- Holds the inner rings of two small ball bearings apart inside a free-turning wheel roller.
- Bearings: 8 x 19 x 6 mm. Their facing sides must stand 54 mm apart; the inner rings' faces are 11.5 mm across.
- The outer rings' shoulders in the roller stand 53.8 mm apart. The clamp must never pass through the balls.
- A sleeve with a 7.8 mm nose enters 10 mm from each end and must centre the part.
- The roller's bore round it is 16 mm and turns.
- An M6 screw, drawn to 5 N m, clamps the stack with about 4.2 kN.
- 4,800 a year.

This is a strut, 54 mm long, and what matters is how much it shortens under 4.2 kN. A tube of 11 mm outside and 8 inside has 45 mm² of section. In 6061 it shortens by 4,200 x 54 / (45 x 69,000) = 0.07 mm. The outer shoulders stand 0.2 mm closer together than the spacer is long, so 0.13 mm remains and the balls stay out of the clamp.

The outside stays within the inner rings' faces, so nothing rubs on the seals or the roller. The 8 mm bore takes the sleeves' noses with 0.2 mm of play.

Drawn tube needs only facing to length and a 0.5 mm chamfer in the bore at each end, to lead the noses in. The end faces that remain carry about 134 MPa, well below yield.

The model, in CadQuery:

```python
"""Roller spacer."""

import cadquery as cq

CORE_L = 66
ROLLER_BEARING = (8, 19, 6)
SLEEVE_COLLAR = 11
ROLLER_SEAT = CORE_L / 2 - ROLLER_BEARING[2]  # a bearing's inner face from the roller's middle
LEAD_IN = 0.5

bore = ROLLER_BEARING[0]
spacer = (
    cq.Workplane("XY")
    .workplane(offset=-ROLLER_SEAT)
    .circle(SLEEVE_COLLAR / 2)
    .circle(bore / 2)
    .extrude(2 * ROLLER_SEAT)
    .edges("%CIRCLE")
    .edges(cq.selectors.RadiusNthSelector(0))
    .chamfer(LEAD_IN)
)

result = spacer
```
